Design the piece that signals and limits the wrist's pitch on a small robot arm. It rides on the end of a hollow shaft, 25 mm across with a 12 mm bore, and the wrist's wires come out through it in a rubber sleeve of 12 mm. The shaft's end offers two M3 threads and two 3 mm dowels, alternating at 90 degrees on an 18.5 mm circle. There is no room for larger screws. The dowels lie on the line that points away from the stops at mid-travel.

Travel is 196 degrees. Two stop pins, 7 mm across, stand at radius 25.5 and ±10 degrees. Switch levers with 1.7 mm round tips stand at ±22 degrees and reach in to radius 27.5; they need 0.8 mm of press and bear 1.6. A home sensor's fork at 70 degrees spans radius 24.5 to 30, with a gap of 4 mm. Stop contact should come at least 4 degrees after the switch. The drive's peak is 13.6 N m. 150 a year.

Two M3 screws can't hold 13.6 N m by friction with any certainty, so the dowels have to carry it. They are 18.5 mm apart, so the twist puts 735 N on each. The stop pin's own push of 533 N brings one of them to about 980 N. In a plate 3 mm thick that is 980 / (3 × 3) = 109 MPa on the hole's wall, which S235 steel bears.

Two close holes would have to match the shaft's dowels exactly. One dowel therefore stands in a 3 mm hole and places the plate; the other stands in a slot, 3.03 mm wide and 1 mm longer than wide, that points at the first and only stops rotation. The laser cuts the outline and zinc plating protects it, but holes and slot are milled in one set-up, because a laser edge is too rough for a dowel.

The outline is a disc of 20 mm radius, 2 mm inside the stop pins, with a sector of 29 mm radius that presses the levers 1.5 mm. The sector spans 119 degrees, so its edge trips a switch at the end of travel and meets a pin 4.6 degrees later. A 12 mm hole lets the sleeve through.

The part in FreeCAD (millimetres):

```python
"""Pitch cam. One dowel places it, and the other clocks it in a slot. x is the sector's middle, and points away from the stops at mid-travel."""

import math
import FreeCAD as App
import Part
from FreeCAD import Vector

PITCH_SWING = 196
CLEAR = {2: 2.2, 3: 3.4, 4: 4.5, 5: 5.5, 6: 6.6, 8: 9}
SLIP = 0.015
DOWEL_TRAVEL = 1  # a dowel that only clocks a piece stands in a slot, so much longer than wide
CAM_T = 3
PITCH_SWITCHES = dict(rim=29, edge=22.5)  # radius of the cam; angle of the cam's edge at the end of travel
CAM_PCD = 18.5


def polar(r, angle):
    return Vector(r * math.cos(math.radians(angle)), r * math.sin(math.radians(angle)), 0)


def ring(count, pcd, first=0):
    return [polar(pcd / 2, first + 360 * k / count) for k in range(count)]


def holes(spots, d, depth):
    """Round holes that run depth up from z = 0."""
    return [Part.makeCylinder(d / 2, depth, spot) for spot in spots]


def dowel_slot(spot, d, depth):
    """A slot that fits a dowel across, and points at the dowel or spigot which centres the piece."""
    r = d / 2 + SLIP
    x = DOWEL_TRAVEL / 2
    wire = Part.Wire([
        Part.LineSegment(Vector(-x, -r, 0), Vector(x, -r, 0)).toShape(),
        Part.Arc(Vector(x, -r, 0), Vector(x + r, 0, 0), Vector(x, r, 0)).toShape(),
        Part.LineSegment(Vector(x, r, 0), Vector(-x, r, 0)).toShape(),
        Part.Arc(Vector(-x, r, 0), Vector(-x - r, 0, 0), Vector(-x, -r, 0)).toShape(),
    ])
    slot = Part.Face(wire).extrude(Vector(0, 0, depth))
    angle = math.degrees(math.atan2(spot.y, spot.x))
    slot.Placement = App.Placement(spot, App.Rotation(Vector(0, 0, 1), angle))
    return slot


def sector_plate(base, rim, half, thickness):
    """A disc with a sector that stands out half degrees to each side of x."""
    start, end = polar(rim, -half), polar(rim, half)
    wire = Part.Wire([
        Part.LineSegment(Vector(0, 0, 0), start).toShape(),
        Part.Arc(start, polar(rim, 0), end).toShape(),
        Part.LineSegment(end, Vector(0, 0, 0)).toShape(),
    ])
    sector = Part.Face(wire).extrude(Vector(0, 0, thickness))
    corners = [
        e for e in sector.Edges
        if e.BoundBox.ZLength > thickness / 2 and math.hypot(e.CenterOfMass.x, e.CenterOfMass.y) > base
    ]
    sector = sector.makeFillet(1.5, corners)
    return Part.makeCylinder(base, thickness).fuse(sector).removeSplitter()


CAM_DOWELS = ring(2, CAM_PCD)

part = sector_plate(PITCH_SWITCHES["rim"] - 9, PITCH_SWITCHES["rim"], 180 - PITCH_SWING / 2 - PITCH_SWITCHES["edge"], CAM_T)
cuts = holes([Vector(0, 0, 0)], 12, CAM_T)
cuts += holes(ring(2, CAM_PCD, 90), CLEAR[3], CAM_T)
cuts += holes(CAM_DOWELS[:1], 3, CAM_T)
cuts.append(dowel_slot(CAM_DOWELS[1], 3, CAM_T))

result = part.cut(cuts)
Part.show(result)
```
